On the side where the load travels, each lift tower needs its outer margin closed, beside the slot for a moving arm. Datum: the tower's centre line and the steel deck it stands on.
- A steel post offers M4 threads at x 196, heights 370, 624 and 879 mm; the strip's back lies on its face.
- The deck has an M4 thread at x 196, 21.5 mm in front of that face.
- The arm's outer face runs at x 138; keep 10 mm clear.
- Up to 156.5 mm high, a plastic cover's wall stands at x 238.7 or more. From there to 225 mm the tower narrows to x 175. Above, a plastic shell stands at x 243.5, with its roof at 1,013.5 mm.

Both plastic covers slide on later from behind, around the strip. A hand may press with 50 N at the slot. 600 a year.

This is a tall, thin closing panel, so it is 1.5 mm 5052 aluminium, laser-cut, with one bend at the foot, and powder coated.

The slot edge is at x 149, 11 mm from the arm. The outer edge follows the covers: x 237.5 at the bottom, in to x 175 at the waist, then out to x 242.5 up to 1,012 mm. It stays about 1 mm inside both covers, so they slide past without catching. At the waist only 26 mm of width is left, which is the weak neck when handling the loose strip.

The foot turns forwards and lies 33.5 mm along the deck, where one screw holds it from above. Three more go into the post. All four holes are 5.5 mm for M4, so the strip can be lined up with the slot.

The slot edge overhangs the post's screw line by 47 mm. Nothing moves behind it, so it may flex a little under a hand.

CAD program (build123d, mm):

```python
"""Right edge strip. x runs from the tower's centre line; the deck's top lies at z 183, and the post's face at y 243.5."""

from build123d import *

HALF_W = 245
CHANNEL_Y = 242  # inner face of a tower
SEAM_Z = 183
BASE_TOP = 343
TOWER_Z = 408
ABS_T = 3.5
SHELL_HALF_W = 247  # at its open side
WAIST_X = 175
SKIN_T = 1.5
SLOT_X = (119, 149)  # the two edges of the arm's slot
PANEL_TOP = 1195
PANEL_FOOT_Y = 210
PANEL_FOOT_SCREW_Y = 222
STRIP_SCREW_X, STRIP_SCREW_Z = 196, (553, 807, 1062)
POST_Y = CHANNEL_Y + SKIN_T
CLEAR = {3: 3.4, 4: 4.5, 5: 5.5, 6: 6.6, 8: 9}
UP = (0, 0, 1)
DOWN = (0, 0, -1)
RIGHT = (1, 0, 0)
BACK = (0, 1, 0)
FRONT = (0, -1, 0)
UNDER = (Align.CENTER, Align.CENTER, Align.MAX)
CUT = Mode.SUBTRACT


def at(x, y, z, way=UP, across=None):
    """A place whose z points along way."""
    return Location(Plane((x, y, z), across or (BACK if abs(way[0]) > 0.9 else RIGHT), way))


def plane_y(y=0):
    """For a sketch in x and z at that y; it extrudes toward -y."""
    return Plane.XZ.offset(-y)


def outline(*corners):
    """A face through corners (x, y) or (x, y, radius)."""
    with BuildSketch() as shape:
        Polygon(*[c[:2] for c in corners], align=None)
        for x, y, radius in (c for c in corners if len(c) == 3):
            fillet(shape.vertices().sort_by_distance((x, y, 0))[0], radius)
    return shape.sketch


def flange(corner, outward, rising, width, height, t, r=None):
    """Adds a bend of inner radius r, or t, and its leg. corner: the middle of the edge where the outer faces would meet."""
    outer = (r or t) + t
    with BuildSketch(Plane(corner, outward, Vector(outward).cross(Vector(rising)))) as section:
        with Locations((-outer, outer)):
            Circle(outer)
            Circle(outer - t, mode=CUT)
        Rectangle(outer, outer, align=(Align.MAX, Align.MIN), mode=Mode.INTERSECT)
        with Locations((0, outer)):
            Rectangle(t, height - outer, align=(Align.MAX, Align.MIN))
    extrude(section.sketch, amount=width / 2, both=True)


def circles(d, centres):
    """Holes in the sketch."""
    with Locations(*centres):
        Circle(d / 2, mode=CUT)


def holes(d, depth, places):
    """Holes that go in from each place, against its z."""
    with Locations(*places):
        Cylinder(d / 2, depth, align=UNDER, mode=CUT)


BASE_UNDER = BASE_TOP - ABS_T


def panel_foot(x0, x1, screws):
    flange(((x0 + x1) / 2, POST_Y, SEAM_Z), DOWN, FRONT, x1 - x0, POST_Y - PANEL_FOOT_Y, SKIN_T)
    holes(CLEAR[4] + 1, SKIN_T, [at(x, PANEL_FOOT_SCREW_Y, SEAM_Z + SKIN_T) for x in screws])


low, base_edge, shell_edge = SEAM_Z + 2 * SKIN_T, HALF_W - ABS_T - 4, SHELL_HALF_W - ABS_T - 1
with BuildPart() as strip:
    with BuildSketch(plane_y(POST_Y)):
        add(outline((SLOT_X[1], low), (base_edge, low), (base_edge, BASE_UNDER - 1, 3), (WAIST_X, BASE_UNDER - 1, 2), (WAIST_X, TOWER_Z, 2), (shell_edge, TOWER_Z, 1), (shell_edge, PANEL_TOP, 3), (SLOT_X[1], PANEL_TOP, 1)))
        circles(CLEAR[4] + 1, [(STRIP_SCREW_X, z) for z in STRIP_SCREW_Z])
    extrude(amount=SKIN_T)
    panel_foot(SLOT_X[1], base_edge, [STRIP_SCREW_X])

result = strip.part
```
